- Seals a removable connector panel to the rear of a robot's cast base, against dust and splashes (IP54). Grease may reach it from inside.
- All positions are from the panel's centre.
- Panel: flat steel, 4 mm thick, 412 × 184 mm, corners of 6 mm radius.
- Base: a milled face with an opening of 356 × 136 mm, corners of 15 mm radius. Connectors and leads behind the panel fill much of it.
- Eight M6 screws pull the panel on, at 65 and 194 mm to each side, 81 mm above and below.
- The panel comes off for cable work and goes back on.
- 150 needed a year.

The joint is flat and wide, so a flat sheet gasket is enough. NBR stands the grease. A laser cuts it from 2 mm sheet, with no die to pay for at 150 a year.

The outline follows the panel. The screws press the rubber from 2 to 1.7 mm, a squeeze of 15%, which takes up small unevenness. Solid NBR with a modulus of about 4 MPa then pushes back with at least 0.6 MPa, which is 17 N per mm along the 28 mm side strips. Along the top and bottom, with 129 mm between screws, the 4 mm panel bows by less than the squeeze.

The sides need a screw at mid-height as well. Their corner screws are 162 mm apart, and with those alone the rubber would bow the 78 mm of panel outside the connector's cutout until its push fades. With clamped ends that would take 0.18 mm of the 0.3 mm squeeze, and with ends free to tilt all of it. A single screw at each end does little against tilting, so dust and splashes could get in halfway up. The gasket therefore has two more 6.6 mm holes, 194 mm to each side at mid-height. The panel's designer is asked for the same two holes, and the base's designer for two more M6 threads to match, with screws like the other eight. The sides seal only with these two screws in. Over half the span the bow stays under 0.05 mm.

The opening is 356 × 140 mm, 4 mm taller than the one in the base. That puts the upper and lower screw rows in the middle of 22 mm strips, with at least 7.7 mm of rubber round every 6.6 mm hole. The side strips are 28 mm wide. The corners keep the base's 15 mm radius.

The part in FreeCAD (millimetres):

```python
"""Panel gasket."""

import FreeCAD as App
import Part
from FreeCAD import Vector

CLEARANCE = {3: 3.4, 4: 4.5, 5: 5.5, 6: 6.6, 8: 9, 10: 11, 12: 13.5, 16: 17.5, 20: 24}


def grid(us, vs):
    return [(u, v) for u in us for v in vs]


def centred(size, r, thickness):
    block = Part.makeBox(size[0], size[1], thickness, Vector(-size[0] / 2, -size[1] / 2, 0))
    upright = [e for e in block.Edges if e.BoundBox.ZLength > thickness / 2]
    return block.makeFillet(r, upright)


PANEL_SIZE = (412, 184)
PANEL_OPENING = (356, 136)
GASKET_T = 2
PANEL_SCREWS = grid((-194, -65, 65, 194), (-81, 81)) + grid((-194, 194), (0,))  # the last two keep the panel's sides from bowing


def holes(spots, d, thickness):
    return [Part.makeCylinder(d / 2, thickness, Vector(u, v, 0)) for u, v in spots]


cutouts = [
    *holes(PANEL_SCREWS, CLEARANCE[6], GASKET_T),
    centred((PANEL_OPENING[0], PANEL_OPENING[1] + 4), 15, GASKET_T),
]

result = centred(PANEL_SIZE, 6, GASKET_T).cut(cutouts)
Part.show(result)
```
